Three AA cells lie in a bay that opens to the underside of a table decoration. We need the door, 30,000 a year. Datum: middle of the bay on the floor plate's underside; x right, y rearward, z up into the base; mm.
- The bay's mouth is 56.3 x 45.3. A rebate round it, 1.5 deep, runs from x −29.2 to 31.0 and y ±23.7.
- On the left the rebate goes on to x −33.6, over y ±10.2. There a slot passes right through, from x −33.6 to −30.0. Left of it the floor plate is 1.8 thick, with free room above it up to z 4 and out to x −35.9.
- On the right an 8.4 wide pocket at y −2.3 runs to x 40.0, with a pilot hole for a 2.2 countersunk screw at (34, −2.3).
- It must open only with a tool, and lie flush.
- The cells weigh 69 g; allow 5 N when the base is set down hard.

One screw is enough if the other end hooks in. The rebate is longer than the bay needs, which leaves room to slide: the door goes in 1.8 mm to the right, its hook rises through the slot, and it then slides left. The hook is 18 mm wide and reaches 1.4 mm over the floor plate with 0.2 mm of play. The screw, in an ear on the right, stops the door from sliding back.

The plate is 1.5 mm thick, to lie flush, and has 0.2 mm of play, except on the right, where the slide leaves 2 mm. It laps the bay by 0.9 mm all round. Only hook and screw hold it up, 68 mm apart, so 5 N spread over it bends it by about 0.7 mm in ABS. The screw hole is 2.4 mm and countersunk, so the head doesn't stand out. Hook and plate come out of one mould that opens straight, because the hook overhangs the plate's edge and the core can reach up under it.

The model, in build123d:

```python
"""Battery door. The axes point as in the brief, but its datum lies at (-1, 54.3, 1) here."""

import math
from build123d import *

DRAFT = 0.5
SLOPE = math.tan(math.radians(DRAFT))
WALL, SEAT_L = 1.8, 2.2
PAD_T = 1
FLOOR_Z = PAD_T + WALL
CELL_PITCH = 15
BAY_X = (-29, 27)
BAY_Y = 54.3
BAY_W = 3 * CELL_PITCH
DOOR_T = 1.5
DOOR_LAP = 1
DOOR_PLAY = 0.2
DOOR_SCREW, DOOR_EAR, DOOR_TAB_W, DOOR_TAB_X = (33, 52), 8, 20, -34.4
DOOR_Z = PAD_T + DOOR_T


def bore(at, d, z0, z1, lead_in=0.0):
    """A hole from its mouth z0 to z1. A deep one is drafted as far as a plain seat at its far end."""
    mouth, deep = Plane((*at, z0), z_dir=(0, 0, z1 - z0)), abs(z1 - z0)
    drafted = deep - SEAT_L if deep > SEAT_L + 1.2 else 0
    add(Solid.make_cylinder(d / 2, deep, mouth), mode=Mode.SUBTRACT)
    if drafted:
        add(Solid.make_cone(d / 2 + SLOPE * drafted, d / 2, drafted, mouth), mode=Mode.SUBTRACT)
    if lead_in:
        add(Solid.make_cone(d / 2 + SLOPE * drafted + lead_in, d / 2 + SLOPE * drafted - 0.1, lead_in + 0.1, mouth), mode=Mode.SUBTRACT)


def span(middle, size):
    return middle - size / 2, middle + size / 2


def door_outline(play=0.0, slide=0.0):
    """The battery door with its tab and ear; with play and slide, the rebate that takes it."""
    left, right = BAY_X[0] - DOOR_LAP, BAY_X[1] + DOOR_LAP
    fields = [((left, right), span(BAY_Y, BAY_W + 2 * DOOR_LAP)), ((DOOR_TAB_X, right), span(BAY_Y, DOOR_TAB_W)), ((left, DOOR_SCREW[0] + DOOR_EAR / 2), span(DOOR_SCREW[1], DOOR_EAR))]
    with BuildSketch() as outline:
        for (x0, x1), (y0, y1) in fields:
            with Locations((x0 - play, y0 - play)):
                RectangleRounded(x1 - x0 + 2 * play + slide, y1 - y0 + 2 * play, 0.5 + play, align=(Align.MIN, Align.MIN))
    return outline.sketch


with BuildPart() as door:
    extrude(Plane.XY.offset(PAD_T) * door_outline(), amount=DOOR_T)
    with BuildSketch(Plane.XZ.offset(-BAY_Y)):
        step = [(1.3, DOOR_Z), (1.3, FLOOR_Z + 1.5), (-1.6, FLOOR_Z + 1.5), (-1.6, FLOOR_Z + 0.5), (-1.2, FLOOR_Z + DOOR_PLAY), (0, FLOOR_Z + DOOR_PLAY), (0, DOOR_Z)]
        Polygon(*[(DOOR_TAB_X + x, z) for x, z in step], align=None)
    extrude(amount=DOOR_TAB_W / 2 - 1, both=True)
    bore(DOOR_SCREW, 2.4, PAD_T, DOOR_Z, 0.9)  # countersunk

result = door.part
```
